This part is the pressure tube of an 80 mm bore air cylinder and joins its two end caps, 70 mm apart. Positions are from the bore's axis.

- Piston seals, 80.7 mm across when free, enter from one end and run in the bore.
- Each cap has a 79.94 mm spigot, 2.2 mm long, and an O-ring in a gland from 80.2 to 85.4 mm that seals on the tube's end.
- Eight thread-forming M5 screws per end, at (±28.7, ±42.2) and (±42.2, ±28.7), reach 13.5 mm in.
- M10 mounting screws at (±41, ±41) may run past the caps.
- Magnetic switches lie along every side, 21 mm either side of its middle. They need a T-slot 5.2 mm at the mouth, 6.4 mm inside and 4.6 mm deep.
- Neighbouring cylinders stand at 100 mm centres.
- Pressure: up to 14 bar. Range: -20 to 80 °C.
- 10,000 a year.

Everything asked for, apart from the bore's finish, runs straight from end to end, so the part is an extrusion in 6063-T6, sawn, faced, bored and anodised. A 97 mm square leaves 3 mm between neighbours.

The T-slots come out of the die. Behind their inner corners about 7.4 mm of wall remains, and 14 bar puts only 1.4 x 80 / (2 x 7.4) = 7.6 MPa in it. The slots also stay clear of the O-ring's 85.4 mm land.

The screw holes are 4.6 mm, the pilot for a long formed M5 thread in aluminium, and run right through. Each mouth is countersunk to 5.5 mm. The corner holes are 10.5 mm, so a long M10 screw passes freely.

Both ends of the bore open to 81.4 mm over 1.2 mm. That is wider than the free seal lips, so they fold in without meeting a sharp edge.

The model, in CadQuery:

```python
"""Barrel."""

from math import sin, tan
import cadquery as cq

BORE = 80
BARREL = 70
HALF = 48.5  # half the barrel's width
CORNER_R = 7.5
MOUNT = 41  # half the UNITOP hole square
MOUNT_RELIEF = 10.5  # room in the barrel for the tips of long mounting screws
SLOT_AT, SLOT_MOUTH, SLOT_DEPTH = 21, 5.2, 4.6  # T-slots for the position switches
SLOT_WIDTH, SLOT_LIP = 6.4, 1
VEE_AT, VEE_DEPTH = 33.7, 3
LINE_AT, LINE_DEPTH = 7, 0.3
SCREW_AT = (28.7, 42.2)
SCREW_MOUTH = 5.5
SCREW_PORT = 4.6  # H13: the pilot for a long DIN 7500 M5 thread in aluminium
BORE_LEAD = (0.7, 1.2)  # lead-in for the piston seals


def outline(corners):
    """A closed wire through corners (u, v), or (u, v, radius) where they are rounded."""
    points, turns = [cq.Vector(*c[:2]) for c in corners], []
    for k, corner in enumerate(corners):
        here, radius = points[k], sum(corner[2:])
        if not radius:
            turns.append([here])
            continue
        back, ahead = (points[k - 1] - here).normalized(), (points[(k + 1) % len(points)] - here).normalized()
        half = back.getAngle(ahead) / 2
        bulge = (back + ahead).normalized() * (radius * (1 / sin(half) - 1))
        reach = radius / tan(half)
        turns.append([here + back * reach, here + bulge, here + ahead * reach])
    start = turns[-1][-1]
    profile = cq.Workplane("XY").moveTo(start.x, start.y)
    for turn in turns:
        profile = profile.lineTo(turn[0].x, turn[0].y)
        if len(turn) == 3:
            profile = profile.threePointArc((turn[1].x, turn[1].y), (turn[2].x, turn[2].y))
    return profile.close()


def all_round(eighth, corner=()):
    """Mirrors and turns an eighth of an outline, from the middle of the top toward the right, into the whole."""
    quarter = [*eighth, *corner, *[(c[1], c[0], *c[2:]) for c in reversed(eighth)]]
    whole = []
    for _ in range(4):
        whole += quarter
        quarter = [(c[1], -c[0], *c[2:]) for c in quarter]
    return whole[::-1]


SCREWS = all_round([SCREW_AT])
MOUNTS = all_round([], [(MOUNT, MOUNT)])


def vee(half, rib_radius, lug_radius):
    """The groove between a screw's rib and the corner lug."""
    return [(VEE_AT - VEE_DEPTH, half, rib_radius), (VEE_AT, half - VEE_DEPTH, 1), (VEE_AT + VEE_DEPTH, half, lug_radius)]


def barrel_corners():
    mouth, wide, under = SLOT_MOUTH / 2, SLOT_WIDTH / 2, SLOT_LIP + (SLOT_WIDTH - SLOT_MOUTH) / 2
    flank = [(mouth, 0, 0.4), (mouth, SLOT_LIP, 0.4), (wide, under, 0.4), (wide, SLOT_DEPTH, 0.6)]
    slot = [(SLOT_AT - u, HALF - v, r) for u, v, r in flank] + [(SLOT_AT + u, HALF - v, r) for u, v, r in reversed(flank)]
    line = [(LINE_AT - LINE_DEPTH, HALF), (LINE_AT, HALF - LINE_DEPTH), (LINE_AT + LINE_DEPTH, HALF)]
    return all_round(line + slot + vee(HALF, 1, 3), [(HALF, HALF, CORNER_R)])


r, (lead, long) = BORE / 2, BORE_LEAD
barrel = outline(barrel_corners()).extrude(BARREL)
barrel = barrel.faces(">Z").workplane(origin=(0, 0, 0)).pushPoints(MOUNTS).hole(MOUNT_RELIEF)
for end in (">Z", "<Z"):
    barrel = (
        barrel.faces(end)
        .workplane(origin=(0, 0, 0))
        .pushPoints(SCREWS)
        .cskHole(SCREW_PORT, SCREW_MOUTH, 90, depth=BARREL / 2 + 1)
    )
bore = [(0, 0), (r + lead, 0), (r, long), (r, BARREL - long), (r + lead, BARREL), (0, BARREL)]
barrel = barrel.cut(cq.Workplane("XZ").polyline(bore).close().revolve(360, (0, 0, 0), (0, 1, 0)))

result = barrel
```
